Background: on a welding turntable, this disc joins the spindle to the chuck and passes on the welding current. Heights are from the spindle's top face.

- Spindle flange: 206 mm across, with six M8 threads on a 186 circle.
- Chuck: its 250 mm hub seats 14 mm up and must be centred. Three M10 screws on a 221 circle come from above.
- The chuck's lever swings over the disc; its screw heads reach down to 20 mm.
- A 30 mm copper shoe, centred 157 mm off the axis, rubs on the underside 4 mm below the datum and carries 300 A.
- 114.3 mm pipe passes through.
- Upright, 300 kg hangs 146 mm out from the chuck's seat.
- The spindle's felt seal below needs shelter from spatter.
- One per machine, 300 machines a year.

Two shallow recesses do the centring. The lower is 206 mm across and 4 mm deep, over the spindle flange. The upper is 250 mm across and takes the chuck's hub. It is only 2 mm deep, which keeps the top 4 mm below the lever's screw heads.

The shoe's track reaches a radius of 172 mm, so a 380 mm disc covers it and also shields the felt. The underside there is one flat turned face. The M8 heads sink below the chuck's seat.

The chuck's threads lie just outside the spindle flange, where the steel is 18 mm thick. They hold 2,943 x 0.146 = 430 N m.

S235 is strong enough and conducts. A laser-cut ring saves turning out the 140 mm bore from solid, and turning both sides makes the seats true. Two fine grooves, 290 and 340 mm across, help to centre work with the chuck off.

CAD program (CadQuery, mm):

```python
"""Table. Heights are from the machine's tilt axis; the spindle's top face lies at z = 75."""

from math import hypot
import cadquery as cq

FACE = 135  # chuck face from the tilt axis
BORE = 140
CLEARANCE = {3: 3.4, 4: 4.5, 5: 5.5, 6: 6.6, 8: 9, 10: 11}
COUNTERBORE = {8: 14.5, 10: 18}
FLANGE_D = 206
FLANGE_TOP = 75
FLANGE_PCD = 186
TABLE_D, TABLE_BOTTOM, TABLE_TOP, TABLE_SEAT = 380, 71, 91, 80
TABLE_RINGS = (290, 340)
CHUCK_PCD = 221
CHUCK_BACK = -46
CHUCK_HUB = 250


def chamfered(section):
    """The corners (radius, z) of a half section; a third number chamfers that corner."""
    points = []
    for before, corner, after in zip(section[-1:] + section, section, section[1:] + section[:1]):
        if len(corner) == 2:
            points.append(corner)
            continue
        for other in (before, after):
            share = corner[2] / hypot(other[0] - corner[0], other[1] - corner[1])
            points.append((corner[0] + (other[0] - corner[0]) * share, corner[1] + (other[1] - corner[1]) * share))
    return points


def revolved(section):
    return cq.Workplane("XZ").polyline(chamfered(section)).close().revolve(360, (0, 0, 0), (0, 1, 0))


TABLE_SECTION = [(BORE / 2, FLANGE_TOP, 1), (FLANGE_D / 2, FLANGE_TOP), (FLANGE_D / 2, TABLE_BOTTOM, 0.5), (TABLE_D / 2, TABLE_BOTTOM, 1), (TABLE_D / 2, TABLE_TOP, 1),
                 (CHUCK_HUB / 2, TABLE_TOP, 0.5), (CHUCK_HUB / 2, FACE + CHUCK_BACK), (BORE / 2, FACE + CHUCK_BACK, 1)]
RING_V = 0.5  # depth of the table's centring rings

table = revolved(TABLE_SECTION)
for d in TABLE_RINGS:
    table = table.cut(revolved([(d / 2 - RING_V, TABLE_TOP), (d / 2, TABLE_TOP - RING_V), (d / 2 + RING_V, TABLE_TOP)]))

table = (
    table.copyWorkplane(cq.Workplane("XY", origin=(0, 0, TABLE_TOP)))
    .polarArray(FLANGE_PCD / 2, 30, 360, 6)
    .cboreHole(CLEARANCE[8], COUNTERBORE[8], TABLE_TOP - TABLE_SEAT)
    .polarArray(CHUCK_PCD / 2, 60, 360, 3)
    .hole(10)
)

result = table
```
